- The back half of a toy robot's left leg and foot; the robot weighs 640 g.
- Datum: hip axis at the foot shell's underside; x outward, y up, z forward.
- Front half: meets it at z = 0. Its posts for 2.6 mm screws end at z = 5, at (0, 80.3) and (3, 44).
- Hip: a hole of 14.24 mm in the torso's floor, which is 2.2 mm thick and starts at y = 88.4. A rubber ring, 14 mm bore and 1.5 mm cord, lies on that floor and is to be squeezed to 1.2 mm. The leg turns outward by up to 40 degrees.
- Knee trim fits round a column 25 mm square, centred at x = 1.6, from y = 59 to 74.
- Sole: one 2.2 mm screw from below at x = 7.5, z = -31. The robot stands on pads under it, 8 mm across and tapered to 6.7 mm at the ground; the two at the heel lie 40.3 mm from the hip axis, 6 and 38 degrees outward from straight back.
- The other hip is 54 mm away.
- A push on the chest must not tip the robot backward, with the foot straight or turned 38 degrees.
- 70 N pull, 0.45 N m twist; 60,000 a year.

What keeps the robot from tipping is how far the heel reaches behind the hip. A square heel's outer corner would reach further back as the leg turns, but its inner corner would strike the other foot, so this one follows a radius of 46 mm about the hip axis, in flats 19 degrees apart, and supports the robot equally well straight or turned out: the rear edge of the heel's pads, over which it would tip, lies 43 mm behind the hip either way.

With the other leg straight, the heel clears it by 0.9 mm through the full 40 degrees. If both legs are turned out alike, the heels meet at about 15 degrees each, so only one leg at a time can turn the full way.

The part is an ABS injection moulding with 2.2 mm walls. Half of the hip's journal, 14 mm across, is moulded on, with a 20 mm flange above the torso's floor that squeezes the ring and holds the leg in. With its other half, the hollow journal has 69 mm² of section, so 70 N makes 1 MPa.

Two wells take the screws from behind. Collars 1.2 mm high at their ends centre the front half's posts. The sole's screw runs across the mould's pull, so its hole needs a moving core, the only one in the tool.

The model, in OpenSCAD:

```openscad
// Left leg rear.

$fn = 96;
eps = 0.01;

WALL = 2.2;
// walls lean so that they leave the mould
DRAFT = 1;
SKIN_DRAFT = 1.5;
BORE_DRAFT = 0.6;
LEAD_IN = 0.3;
SCREW_HOLE = 2.9;
SCREW_BOSS = 5.4;
SCREW_BORE = 5.4;
SOLE_PILOT = 1.75;
SEAT = 1.5;
WELL_WALL = 1.2;
DOWEL_PLAY = 0.03;
NEST_H = 1.2;
RING_GAP = 1.2;
LEG_H = 88.4;
HIP_R = 7;
HIP_FLANGE = 10;
HIP_FLANGE_Y = LEG_H + WALL + RING_GAP;
// each row of a column: y, middle x, half width, depth
THIGH = [[74.3, 1, 15, 15], [LEG_H, -0.8, 15.6, 15.4]];
WAIST = [[48, 1.6, 12.6, 12.6], [80, 1.6, 12.6, 12.6]];
SHIN = [[27, 3.3, 19.3, 18.9], [54.6, 3, 17.8, 17.4]];
ANKLE_Y = 35.5;
FOOT_X = 7.5;
FOOT_HALF = 31;
FOOT_SHOULDER = 17;
HEEL = 46;
HEEL_TURNS = [0, 19, 38, 57];  // it curves about the hip, so that it reaches as far back with the leg turned
HEEL_CORNER = 18;
HEEL_H = 10;
LEG_SCREWS = [[0, 80.3], [3, 44]];
LEG_JOINT = 5;
SOLE_SCREW = -31;
SOLE_BOSS = 6.3;

// A cone along z, of that diameter at z0. It narrows by lean toward z1 (widens, if that is negative).
module cone(diameter, z0, z1, lean = DRAFT) {
    high = abs(z1 - z0);
    translate([0, 0, z0])
        rotate([z1 < z0 ? 180 : 0, 0, 0])
            cylinder(h = high, r1 = diameter / 2, r2 = diameter / 2 - high * tan(lean));
}

// A rib, true at its free end z0, that thickens toward its root z1 below.
module rib(x0, x1, y0, y1, z0, z1) {
    size = [x1 - x0, y1 - y0];
    growth = 2 * (z0 - z1) * tan(BORE_DRAFT);
    translate([(x0 + x1) / 2, (y0 + y1) / 2, z0])
        mirror([0, 0, 1])
            linear_extrude(height = z0 - z1, scale = [1 + growth / size[0], 1 + growth / size[1]])
                square(size, center = true);
}

module rod(radius, start, end) {
    translate([0, start, 0])
        rotate([-90, 0, 0])
            cylinder(h = end - start, r = radius);
}

// A convex half block, cut by facets [point, outward normal]; below carries it on past z = 0.
module faceted(facets, inset = 0, below = 0) {
    difference() {
        translate([-120, -120, -below])
            cube([240, 240, 120 + below]);
        for (facet = facets) {
            n = facet[1];
            translate(facet[0])
                rotate([0, acos(n[2] / norm(n)), atan2(n[1], n[0])])
                    translate([-400, -400, -inset])
                        cube(800);
        }
    }
}

// Facets of a square column between two rows, with bevelled corners.
function tier_facets(tier, bevel = 1.2) =
    let (
        y0 = tier[0][0], x0 = tier[0][1], w0 = tier[0][2], d0 = tier[0][3],
        y1 = tier[1][0], x1 = tier[1][1], w1 = tier[1][2], d1 = tier[1][3],
        rise = y1 - y0,
        lean = tan(SKIN_DRAFT)
    )
    concat(
        [
            [[0, y0, 0], [0, -1, lean]],
            [[0, y1, 0], [0, 1, lean]],
            [[0, y0, d0], [0, (d0 - d1) / rise, 1]]
        ],
        [for (s = [1, -1])
            [[x0 + s * w0, y0, 0], [s, (s * x0 + w0 - s * x1 - w1) / rise, lean]]],
        [for (s = [1, -1])
            [[x0 + s * (w0 - lean * d0 - bevel), y0, d0],
             [s, (s * x0 + w0 - s * x1 - w1) / rise + (d0 - d1) / rise, 1]]]
    );

// The heel in plan, from its inner corner outward: x, and how far back.
heel_points = concat(
    [[FOOT_X - FOOT_HALF, HEEL_CORNER]],
    [for (turn = HEEL_TURNS) [HEEL * sin(turn), HEEL * cos(turn)]]
);

// The heel.
function foot_facets() =
    let (x = SHIN[0][1], half = SHIN[0][2], depth = SHIN[0][3])
    concat(
        [
            [[0, 0, 0], [0, -1, tan(BORE_DRAFT)]],
            [[0, ANKLE_Y + 5, 0], [0, 1, tan(DRAFT)]],
            [[0, ANKLE_Y, depth - 0.3], [0, HEEL - depth, ANKLE_Y - HEEL_H]]
        ],
        [for (s = [1, -1])
            [[FOOT_X + s * FOOT_HALF, 0, 0], [s, 0, tan(2)]]],
        [for (s = [1, -1])
            let (ankle = x + s * (half - 0.3), edge = FOOT_X + s * FOOT_HALF)
            [[ankle, ANKLE_Y, 0], [s * (ANKLE_Y - FOOT_SHOULDER), abs(edge - ankle), 1.2]]],
        [for (i = [0 : len(heel_points) - 2])
            let (a = heel_points[i], b = heel_points[i + 1])
            [[a[0], 0, a[1]], [a[1] - b[1], 0, b[0] - a[0]]]]
    );

module leg_skin(inset = 0, above = 0) {
    mirror([0, 0, 1]) {
        for (tier = [THIGH, WAIST, SHIN])
            faceted(tier_facets(tier), inset, above);
        faceted(foot_facets(), inset, above);
    }
}

module hip() {
    rotate([-90, 0, 0])
        rotate_extrude(angle = 180)
            polygon([
                [0, LEG_H - 1],
                [HIP_R, LEG_H - 1],
                [HIP_R, HIP_FLANGE_Y - 0.05],
                [HIP_FLANGE, HIP_FLANGE_Y],
                [HIP_FLANGE, HIP_FLANGE_Y + 2],
                [0, HIP_FLANGE_Y + 2.2]
            ]);
}

module hip_bore() {
    rod(HIP_R - 1.8, LEG_H - 3, HIP_FLANGE_Y + 4);
}

module sole_pilot() {
    translate([FOOT_X, 0, SOLE_SCREW])
        rod(SOLE_PILOT / 2, -1, SOLE_BOSS + 0.5);
}

// A screw well that reaches in from the skin to the joint, with a collar that centres the boss.
module well(skin) {
    cone(SCREW_BORE + 2 * WELL_WALL, LEG_JOINT + NEST_H, skin, -BORE_DRAFT);
}

// The room in a screw well: the bore from its seat out through the skin, the screw hole and the nest.
module well_bore(skin) {
    end = LEG_JOINT + NEST_H;
    seat = SCREW_BOSS + 2 * DOWEL_PLAY;
    cone(SCREW_BORE, LEG_JOINT - SEAT, skin - 3, -BORE_DRAFT);
    cone(SCREW_HOLE, LEG_JOINT + eps, skin, 0);
    cone(seat, LEG_JOINT, end + eps, -BORE_DRAFT);
    // the chamfer at the mouth
    cone(seat + 2 * LEAD_IN + 2 * eps, end + eps, end - 1.5 * LEAD_IN, 45);
}

function well_skin(tier) = 0.6 - min(tier[0][3], tier[1][3]);

well_skins = [well_skin(THIGH), well_skin(SHIN)];

difference() {
    union() {
        difference() {
            union() {
                leg_skin();
                hip();
            }
            leg_skin(WALL, eps);
            hip_bore();
        }
        // takes the sole's screw
        intersection() {
            rib(FOOT_X - 2.1, FOOT_X + 2.1, 1.2, SOLE_BOSS, SOLE_SCREW + 2.4, -60);
            leg_skin(WALL / 2);
        }
        for (i = [0, 1])
            translate(LEG_SCREWS[i])
                well(well_skins[i]);
    }
    sole_pilot();
    for (i = [0, 1])
        translate(LEG_SCREWS[i])
            well_bore(well_skins[i]);
}
```
